In each inner wing panel of a drone a rear spar ties the root rib to the printed part that closes the panel's outer end, and steadies the skins between. The root rib's outer face is the datum. The end part's face is 317.7 mm out and has a recess 2.1 mm deep, 3.2 mm wide and 24.2 mm high.

Four ribs, 2 mm thick, cross at 50.7, 105.7, 175.7 and 245.7 mm. Each has a 3.2 mm slot, open at the top, that leaves 6 mm of rib above the lower skin. The skins' inner faces are 35.1 mm apart here, and the recess is centred 2.3 mm above the middle of that gap. At 4 g this spar carries about 40 N, spread along its length. 40 a year.

The ribs are open at the top, so the spar drops in from above after they are lined up. I make it from 3 mm plywood, laser cut, which slides into the 3.2 mm slots with a thin glue line.

It is 34.9 mm high, a glue line short of each skin, so it supports both along the whole panel. Four notches in the lower edge, 2.2 mm wide and 6.1 mm deep, straddle the bridges left in the ribs.

The notches are the weakest sections. With 40 N spread over 318 mm the moment is 1.6 N m, and the remaining 28.8 x 3 mm has a modulus of 415 mm³, so the stress is about 4 MPa. The inboard end butts on the root rib. Outboard, a tongue 2 mm long and 24 mm high enters the recess and fixes the spar's height before the skins go on.

The model, in CadQuery:

```python
"""Inner rear spar, drawn flat.

X runs outboard from the aircraft's middle, so the root rib's outer face is at x = 114.3. Y points up from the wing's chord line.
"""

import math
import cadquery as cq

BOND = 0.1
RIB_PLY = 2
PLY = 3
THICK_PLY = 6
ROOT_X = 108
WING_FOIL = (0.14, 0.03)
PANEL_X = ROOT_X + 0.3
JOINT_X = 465
TIP_X = 1462
CHORD, TIP_CHORD, TIP_SWEEP, TIP_RISE = 380, 260, 75, 12
JOINER_AT = (120, 11.5)
SPAR_BRIDGE = 6
SPAR_TENON = 24
INNER_SPARS = (80, 250)
INNER_RIBS = (165, 220, 290, 360)
SOCKET_X = 432
SPAR_HOUSING = 2


def span(centre, size):
    return centre - size / 2, centre + size / 2


def grown(limits, by):
    return min(limits) - by, max(limits) + by


def window(xs, ys):
    """A rectangle, one ply thick."""
    return (
        cq.Workplane("XY")
        .center(sum(xs) / 2, sum(ys) / 2)
        .rect(abs(xs[1] - xs[0]), abs(ys[1] - ys[0]))
        .extrude(PLY)
    )


def ordinate(foil, u, side):
    """Height of a four-digit NACA section at u of its chord."""
    thick, camber = foil
    half = 5 * thick * (0.2969 * math.sqrt(u) - 0.126 * u - 0.3516 * u ** 2 + 0.2843 * u ** 3 - 0.1036 * u ** 4)
    return camber * (u * (0.8 - u) / 0.16 if u < 0.4 else (1 - u) * (0.2 + u) / 0.36) + side * half


def planform(x):
    """Leading edge, rise and chord of the wing at x."""
    t = max(x - JOINT_X, 0) / (TIP_X - JOINT_X)
    return TIP_SWEEP * t, TIP_RISE * t, CHORD + (TIP_CHORD - CHORD) * t


def wing_inside(x, ys, side):
    """How far up or down a piece between two ys may reach at x."""
    nose, rise, chord = planform(x)
    return rise + side * (min(side * chord * ordinate(WING_FOIL, (y - nose) / chord, side) for y in ys) - BOND)


y = INNER_SPARS[1]

low, high = (wing_inside(PANEL_X, (y, y + PLY), side) for side in (-1, 1))
spar = window((PANEL_X + THICK_PLY, SOCKET_X), (low, high))
spar = spar.union(window((SOCKET_X, SOCKET_X + SPAR_HOUSING), span(JOINER_AT[1], SPAR_TENON)))
for x in INNER_RIBS:
    spar = spar.cut(window(grown((x, x + RIB_PLY), BOND), (low - 1, low + SPAR_BRIDGE + BOND)))

result = spar
```
